We need the piece that joins a radiator's header pipe to a transformer's shut-off valve. Measure from the gasket face and the pipe's axis.

The valve has the DN 80 seat of EN 50216-6: 150 mm square, with four M16 studs on a 160 mm circle at 45° to the sides, through 18 mm holes. A flat nitrile gasket lies between. The pipe is 88.9 mm outside and 81.7 mm inside, and its end stops 10 mm short of the gasket face. Pipes vary, and a jig positions the flange, so leave about 0.5 mm of play all round the pipe.

Half the filled radiator hangs on this joint: 2,400 N, acting 563 mm out from the gasket face. Oil is at 100 kPa and up to 105 °C, and the joint lives outdoors. Nuts must turn freely beside the pipe. Quantity: 6,000 a year.

The valve fixes the outline and the holes, which leaves thickness and the pipe's seat. I use S235, which welds well to the pipe, finished 18 mm thick. The blank is laser cut from 20 mm plate, which leaves 2 mm to machine off; the gasket face, bore, step and holes are then machined.

The load makes 2,400 × 0.563 = 1,350 N m. Over studs 113 mm apart in height, each upper stud pulls about 6 kN. That force acts 35.5 mm from the pipe, across about 122 mm of plate, so bending is 6,000 × 35.5 × 6 / (122 × 18²) = 32 MPa.

A step 90 mm in diameter and 8 mm deep locates the pipe with 0.55 mm of play all round and leaves its end 10 mm from the gasket face. The through bore matches the pipe's 81.7 mm. The weld goes on the back, away from the gasket face; a 30 mm washer still leaves about 20 mm beside the pipe for it. Edges are broken by 0.5 mm.

CAD program (FreeCAD, mm):

```python
"""Flange. The gasket face is on top."""

import math

import FreeCAD as App
import Part
from FreeCAD import Vector

PIPE_D = 88.9
PIPE_WALL = 3.6
PIPE_BORE = PIPE_D - 2 * PIPE_WALL
FLANGE = 150  # radiator flange DN 80 to EN 50216-6 and DIN 42559: four 18 on 160
FLANGE_T = 18
FLANGE_CORNER = 8
BOLT_CIRCLE = 160
BOLT_HOLE = 18
STEP_D = 90  # takes raw tube, with play for the jig to set the centres
STEP_DEPTH = 8
EDGE = 0.5  # broken edges

flange = Part.makeBox(FLANGE, FLANGE, FLANGE_T, Vector(-FLANGE / 2, -FLANGE / 2, 0))
corners = [e for e in flange.Edges if abs(e.CenterOfMass.z - FLANGE_T / 2) < 0.01]
flange = flange.makeFillet(FLANGE_CORNER, corners)

holes = [Part.makeCylinder(PIPE_BORE / 2, FLANGE_T)]
for i in range(4):
    angle = math.radians(45 + 90 * i)
    centre = Vector(math.cos(angle), math.sin(angle), 0) * (BOLT_CIRCLE / 2)
    holes.append(Part.makeCylinder(BOLT_HOLE / 2, FLANGE_T, centre))
flange = flange.cut(holes)

# all edges of the top, but only the outline of the bottom: the holes are closed circles with one vertex
top = [e for e in flange.Edges if e.CenterOfMass.z > FLANGE_T - 0.01]
outline = [e for e in flange.Edges if e.CenterOfMass.z < 0.01 and len(e.Vertexes) == 2]
flange = flange.makeChamfer(EDGE, top + outline)

flange = flange.cut(Part.makeCylinder(STEP_D / 2, STEP_DEPTH))

result = flange
Part.show(result)
```
